Both ends of every damper on our robot have a bushed eye, 14 mm in bore and 20 mm wide. An M10 bolt holds each eye against a flat aluminium face, either on a swinging arm or on a fixed rail. The bolt is tightened to about 20 kN, yet the eye must turn freely and sit 2 mm clear of the face.

I need the piece between bolt and eye. The tapped hole in the face has an 11 mm countersink. A standard M10 washer goes under the bolt's head and keeps the eye on. At full bump the damper pushes with 3,400 N across the bolt. Dirt and spray get everywhere. There are sixteen to a machine, so 1,600 a year.

The clamp force has to pass through this sleeve and not through the eye. Its barrel is therefore 21 mm long for a 20 mm eye, which leaves 1 mm of float once the washer is tight.

Between a 10.2 mm bore for the bolt and a 13.94 mm outside for the eye, only 71 mm² of steel is left. At 20 kN that is 282 MPa, and about 400 MPa at the washer, where the lead leaves 50 mm². At full bump the 3,400 N act up to 11 mm from the flange and bend the barrel. That adds about 200 MPa at its foot, which makes 480 MPa there. Mild steel would shorten and the bolt would go slack, and soft-annealed 42CrMo4 might do the same. The sleeve is therefore turned from 42CrMo4 bought quenched and tempered, which yields at 750 MPa or more in this size.

The clamp's 282 MPa would also dent the aluminium face. A flange of 20 mm brings it down to about 90 MPa, and its 2 mm thickness gives the eye its clearance.

It is turned from bar in one chucking, parted off and faced, then zinc plated against spray. A 0.5 mm lead on the barrel helps it into the eye.

CAD program (CadQuery, mm):

```python
"""Eye sleeve. A bolt clamps it with its flange to the arm or rail, and leaves the damper's eye free."""

import cadquery as cq

EYE_BORE = 14
EYE_PLAY = 0.06
EYE_FLANGE, EYE_BARREL, EYE_SLEEVE_BORE = (20, 2), 21, 10.2  # the sleeve on which an eye turns
EYE_SLEEVE_L = EYE_FLANGE[1] + EYE_BARREL
LEAD, EDGE = 0.5, 0.3  # lead-in chamfer, broken edge


def half_section(*points):
    """A closed (radius, z) outline, to be revolved about Z."""
    return cq.Workplane("XZ").polyline(points).close()


def top_hat_outline(flange, barrel_d, length):
    """A flanged sleeve, from the end of its barrel to the flange, which lies on z = 0."""
    r, barrel = flange[0] / 2, barrel_d / 2
    return [(barrel - LEAD, length), (barrel, length - LEAD), (barrel, flange[1]), (r - EDGE, flange[1]), (r, flange[1] - EDGE)]


def top_hat(flange, barrel_d, length, bore):
    return (
        half_section((0, length), *top_hat_outline(flange, barrel_d, length), (flange[0] / 2, 0), (0, 0))
        .revolve(360, (0, 0, 0), (0, 1, 0))
        .faces(">Z")
        .workplane()
        .hole(bore)
    )


EYE_SLEEVE = (EYE_FLANGE, EYE_BORE - EYE_PLAY, EYE_SLEEVE_L, EYE_SLEEVE_BORE)

result = top_hat(*EYE_SLEEVE)
```
